- End wall of a control box that pulls out like a drawer, with a lift-off lid.
- Datum: the box's front face and underside.
- The box's face, floor and back are one folded 2 mm sheet, 350 mm deep, with a 2 mm inside bend radius. This wall closes one side, between face and back, and stands on the floor.
- The lid's sheet lies 263 to 265 mm up. Its M4 screws are 120 and 230 mm from the face and 11 mm in from this wall's outer side, and they are driven from above.
- A drawer slide screws to the outside with M5, at 70 and 280 mm from the face and 37 mm up.
- The whole drawer weighs 45 kg at most.
- 80 a year, for the left and the right wall.

All the holes lie evenly about the middle of the 350 mm depth: ±105 mm for the slide, ±55 mm for the lid. One part therefore serves left and right.

It is 2 mm DC01, the same as the sheet it is welded to, laser-cut and folded once. The wall is 346 mm long, so it fits between face and back. It stands on the floor and reaches up to the underside of the lid. Its two lower corners are rounded to 2 mm to sit in the folded sheet's bends.

The top is folded inward by 20 mm. This stiffens the free edge and gives the lid a seat. Two 5.4 mm holes in the fold take M4 self-clinching nuts, since 2 mm of sheet is thin for a thread that is often undone. The slide's two holes are 5.5 mm clearance, with the screws driven from inside. The part is powder coated after welding.

The model, in CadQuery:

```python
"""Box side. Its outer face lies on z = 0; the top is folded inward to carry the lid.
x = 0 is the middle of the box's depth, and y runs up from the box's underside."""

import cadquery as cq

OPENING = 345
SLIDE_SPACE, SLIDE_SHIM_T = 13, 2  # room on each side of the box: for a slide, 12.7 thick, which wants 12.7 to 13.5, and for the shims that set this
BOX_W = 2 * (OPENING - SLIDE_SPACE - SLIDE_SHIM_T)
BOX_H = 265
BOX_T = 2
BOX_D = 350
SLIDE_Z = 37
SLIDE_SCREWS = (70, 280)
LID_SCREWS = (120, 230)
LID_SEAT = 20
LID_SCREW_X = BOX_W / 2 - 11
CLINCH = {3: 4.2, 4: 5.4, 5: 6.4, 6: 8.7}  # holes for self-clinching nuts
CLEAR = {3: 3.4, 4: 4.5, 5: 5.5, 6: 6.6, 8: 9, 10: 11, 12: 13.5, 14: 16, 16: 17.5, 20: 22, 24: 26}

t, top, middle = BOX_T, BOX_H - BOX_T, BOX_D / 2

result = (
    cq.Workplane("YZ")
    .moveTo(t, 0)
    .lineTo(top - 2 * t, 0)
    .tangentArcPoint((top, 2 * t), relative=False)
    .lineTo(top, LID_SEAT)
    .lineTo(top - t, LID_SEAT)
    .lineTo(top - t, 2 * t)
    .tangentArcPoint((top - 2 * t, t), relative=False)
    .lineTo(t, t)
    .close()
    .extrude(middle - t, both=True)
    .edges("|Z")
    .edges("<Y")
    .fillet(t)
    .copyWorkplane(cq.Workplane("XY"))
    .pushPoints([(y - middle, SLIDE_Z) for y in SLIDE_SCREWS])
    .circle(CLEAR[5] / 2)
    .cutBlind(t)
    .copyWorkplane(cq.Workplane("XZ", origin=(0, top, 0)))
    .pushPoints([(y - middle, BOX_W / 2 - LID_SCREW_X) for y in LID_SCREWS])
    .circle(CLINCH[4] / 2)
    .cutBlind(t)
)
```
